Each blade of a folding drone propeller swings on a post between a hub below and a strap above. We need 480 posts a year.

Heights count from the hub's upper face. The hub has a 6 mm reamed seat, 2.2 mm deep, with an M4 thread under it. The strap is 3 mm thick with a 6 mm reamed hole. Between them come a wave washer that should work at 0.7 mm, two nylon washers of 1.6 mm and the blade's root, 7 mm thick with an 8.2 mm bore. One M4 screw from above holds everything.

At full speed the blade pulls outward with about 1.6 kN. Its friction at rest must not depend on how hard the screw is tightened. The post gets wet.

Friction has to come from the wave washer alone, so the post acts as a spacer. Its 8 mm journal is 0.7 + 1.6 + 7 + 1.6 = 10.9 mm long. The screw clamps hub, post and strap solid, and the washer keeps its height.

A spigot at each end, 5.98 mm across, stands in hub and strap, so the blade's pull is held at both ends and not by the screw. Each takes 800 N on 14.2 mm² of steel round the 4.2 mm bore, or 56 MPa in average shear.

The lower spigot is 2 mm long in a 2.2 mm seat, so the shoulder lands first. The upper is 2.9 mm long, 0.1 mm below the strap's top, so the screw's washer presses on the strap.

Stainless 303 turns easily and stands the wet. Both spigots and the journal are cut in one chucking to keep them in line.

CAD program (CadQuery, mm):

```python
"""Blade post. A steel sleeve whose spigots stand in hub and strap: it takes the blade's pull of 1.6 kN at both ends, at 56 MPa in average shear."""

import cadquery as cq

ROOT_T = 7
STRAP_T = 3
POST_D = 8
POST_BORE = 4.2
POST_SPIGOT_D = 6
POST_PLAY = 0.02
POST_FOOT = 2
BLADE_WASHER_T = 1.6
WAVE_GAP = 0.7
ROOT_STACK = ROOT_T + 2 * BLADE_WASHER_T
BLOCK_H = WAVE_GAP + ROOT_STACK

POST_TOP, POST_SPIGOT_R = BLOCK_H + STRAP_T - 0.1, (POST_SPIGOT_D - POST_PLAY) / 2
POST_LINE = [(POST_SPIGOT_R - 0.2, POST_TOP), (POST_SPIGOT_R, POST_TOP - 0.2), (POST_SPIGOT_R, BLOCK_H), (POST_D / 2, BLOCK_H), (POST_D / 2, 0), (POST_SPIGOT_R, 0), (POST_SPIGOT_R, -POST_FOOT)]

result = (
    cq.Workplane("XZ")
    .polyline([*POST_LINE, (POST_BORE / 2, -POST_FOOT), (POST_BORE / 2, POST_TOP)])
    .close()
    .revolve(360, (0, 0), (0, 1))
)
```
